We need the piece that turns a sliding socket holder in the nose of a nutrunner. Measure z rearward from the rear face of the holder's stop washer.

- The holder's spline is 15 long. Its front end travels from z 0 to 50.
- The driver's spline lies at z 65 to 73, with a 27 mm shoulder at z 82.5. The neck between them is 21 mm, with a 1.5 radius at the shoulder.
- Both are external: module 0.8, 29 teeth, 20°, 24.8 over the tips.
- A fixed bronze bush, 29.04 bore, supports your part at z 48.8 to 63.8. Elsewhere the nose is bored 30.

It passes 150 N m at low speed and runs down at 475 r/min, greased. The holder must slide freely under spring force. We build 300 a year.

One internal spline can serve both neighbours, since their teeth are alike. That makes the part a plain bush, broached from end to end with no blind corner for the cutter. It is 82.2 long, which leaves 0.3 between washer and shoulder. The bore's chamfered edge, 23 across, meets the radius at the shoulder 0.09 sooner, so the end float is 0.21.

The bore is 22 and the tooth roots 25.1, so the mating tips clear by 0.15 a side. Outside it is 28.96, with 0.08 of play in the bush. The wall over the roots is then 1.93 mm. Taken as a tube of 25.1 by 28.96, it sees 72 MPa at 150 N m.

The driver's 8 mm of spline is the shorter contact: 150 N m / 11.6 mm, over 29 teeth 1.4 high, gives about 40 MPa. 42CrMo4, hardened after broaching, suits the sliding flanks. The outside is ground where it runs in bronze. Both ends have 0.5 chamfers to lead the splines in.

CAD program (CadQuery, mm):

```python
"""Drive sleeve."""

from math import acos, cos, degrees, pi, radians, sin, tan
import cadquery as cq


class Gear:
    """Involute teeth, one of them on +x."""

    def __init__(self, module, teeth, backlash=0.06, pressure=20):
        self.module = module
        self.teeth = teeth
        self.backlash = backlash
        self.pressure = pressure

    @property
    def pitch(self):
        return self.module * self.teeth


class Toothed:
    """The room inside internal teeth: a gear's form between the bore and the roots."""

    def __init__(self, gear, bore, roots):
        self.gear = gear
        self.bore = bore
        self.roots = roots


def polar(r, angle):
    return r * cos(radians(angle)), r * sin(radians(angle))


LEAD_IN = 0.5  # chamfer of bores and shaft ends
RUN = 0.04
TRAVEL = 50
SLIDE_SOCKET = Toothed(Gear(0.8, 29, backlash=-0.06), 22, 25.1)
SPLINE_L = 8
RUN_OUT = 9.5
S_STOP, SLIDE_L = -44, 15  # the stop washer's rear face, 44 ahead of the spindle's mounting face, from which the S_ values count rearward; and the length of the holder's spline
SLEEVE_D = 29


def bush(bore, outside, length, edge=LEAD_IN):
    return (
        cq.Workplane("XY")
        .circle(outside / 2)
        .circle(bore / 2)
        .extrude(length)
        .edges("%CIRCLE")
        .chamfer(edge)
    )


S_DRIVER = S_STOP + SLIDE_L + TRAVEL
DRIVER_NECK = SPLINE_L + RUN_OUT
SLEEVE_L = S_DRIVER + DRIVER_NECK - S_STOP - 0.3


def flank(gear, inner, outer):
    """Radius and angle off a tooth's middle, along its side from the inner diameter to the outer."""
    pressure = radians(gear.pressure)
    base = gear.pitch / 2 * cos(pressure)
    thickness = gear.module * pi / 2 - gear.backlash
    first = inner / 2
    radii = [first + (outer / 2 - first) * (k / 4) ** 1.5 for k in range(5)]
    return [(r, degrees(thickness / gear.pitch + tan(pressure) - pressure - tan(acos(base / r)) + acos(base / r))) for r in radii]


def teeth(gear, inner, outer):
    """A gear's outline: each tooth and its gap in turn round the axis."""
    side, step = flank(gear, inner, outer), 360 / gear.teeth
    outline = cq.Workplane("XY").moveTo(*polar(inner / 2, -side[0][1]))
    for k in range(gear.teeth):
        middle = k * step
        rise, fall = ([polar(r, middle + way * a) for r, a in side] for way in (-1, 1))
        outline = (
            outline.spline(rise[1:], includeCurrent=True)
            .threePointArc(polar(outer / 2, middle), fall[-1])
            .spline(fall[-2::-1], includeCurrent=True)
            .threePointArc(
                polar(inner / 2, middle + step / 2),
                polar(inner / 2, middle + step - side[0][1]),
            )
        )
    return outline.close()


room = SLIDE_SOCKET

sleeve = bush(room.bore, SLEEVE_D - RUN, SLEEVE_L)
sleeve = sleeve.cut(teeth(room.gear, room.bore - 0.1, room.roots).extrude(SLEEVE_L))

result = sleeve
```
